Each of a toy tank's four wheels overhangs its hull, and this part supports the 7 mm acetal axle close to the wheel. From the side plate's outer face, on the axle's line: the plate is 1.2 mm thick, with a 9.7 mm hole for this part and a 2.3 mm screw hole 10.9 mm from the axle; a 2 × 6 mm tapping screw comes through that from behind. The hull lies 4.9 mm behind the datum. There the axle is 7 mm across; for its mould's sake it narrows outward by 0.025 mm in each millimetre. The wheel's ABS hub ends 1.6 mm in front of it and may push sideways against this part; round the hub the wheel leaves a hollow from 5.5 to 16.9 mm radius, out to 11 mm in front of the datum. Two of the axles turn at up to 920 rpm and two stand still. A hard landing puts 229 N on the wheel, 6.6 mm outside the datum. 400,000 are needed a year.

Nylon runs well against an acetal shaft and an ABS hub, and moulds cheaply in one plain two-part tool.

The bore is 7.2 mm. Within it the axle narrows from 6.95 mm at the rear to 6.84 mm at the front, which leaves 0.25 to 0.36 mm for running. The bore is 4.2 mm long. To get that length beside a hub only 1.6 mm away, a spigot reaches 2.8 mm back through the plate. It also centres the bush in the 9.7 mm hole. A 0.4 mm chamfer at its rear end leads the axle in.

The 1.4 mm flange stops 0.2 mm short of the hub and takes its side thrust. One arm of the flange reaches out to the screw. A 6 mm screw has 4.8 mm left beyond the plate, so a boss 5.3 mm high stands there, inside the wheel's hollow. The screw and the spigot together stop the bush from turning.

The model, in CadQuery:

```python
"""Axle bush. It carries the axle close to the wheel, and takes the hub's thrust; z = 0 lies on the side plate."""

import math
import cadquery as cq

SLIGHT = 0.7
PLAY = 0.2                          # of the bore over the axle's 7 mm at the hull
PILOT = 1.6
PILOT_DEPTH = 5.6
BOSS = 4.4
LEAD_IN = 0.4                       # chamfer of the bore; the spigot's is 0.3
SHAFT_D = 7
BUSH_SCREW = (10.6, 2.4)            # from the axle, outward and up
BUSH_D, BUSH_T = 9.6, 1.4


def slope(degrees):
    return math.tan(math.radians(degrees))


def polar(r, degrees, at=(0, 0)):
    return at[0] + r * math.cos(math.radians(degrees)), at[1] + r * math.sin(math.radians(degrees))


def round_circles(ra, rb, reach):
    """The taut line round two circles, one at the origin and one at reach along x."""
    way = math.degrees(math.acos((ra - rb) / reach))
    far = (reach, 0)
    return (
        cq.Workplane("XY")
        .moveTo(*polar(ra, way))
        .threePointArc((-ra, 0), polar(ra, -way))
        .lineTo(*polar(rb, -way, far))
        .threePointArc((reach + rb, 0), polar(rb, way, far))
        .close()
    )


def spigot(length, d, size=LEAD_IN):
    """A post with a chamfered end, down from z = 0."""
    r = d / 2
    profile = [(0, 0), (r + length * slope(SLIGHT), 0), (r, size - length), (r - size, -length), (0, -length)]
    return cq.Workplane("XZ").polyline(profile).close().revolve(360, (0, 0), (0, 1))


BUSH_REACH = math.hypot(*BUSH_SCREW)
BOSS_HEIGHT = PILOT_DEPTH - 0.3 - BUSH_T

boss = (
    cq.Workplane("XY", origin=(BUSH_REACH, 0, BUSH_T))
    .circle(BOSS / 2 + BOSS_HEIGHT * slope(SLIGHT))
    .extrude(BOSS_HEIGHT, taper=SLIGHT)
)

bush = (
    round_circles(BUSH_D / 2 + 1.5, BOSS / 2 + 0.6, BUSH_REACH)
    .extrude(BUSH_T)
    .union(spigot(2.8, BUSH_D - 0.06, 0.3))
    .union(boss)
    .faces("<Z").workplane(origin=(0, 0, 0)).hole(SHAFT_D + PLAY)
    .faces(">Z").workplane(origin=(BUSH_REACH, 0, 0)).hole(PILOT)
    .faces("<Z").edges(cq.selectors.RadiusNthSelector(0)).chamfer(LEAD_IN)
)

result = bush
```
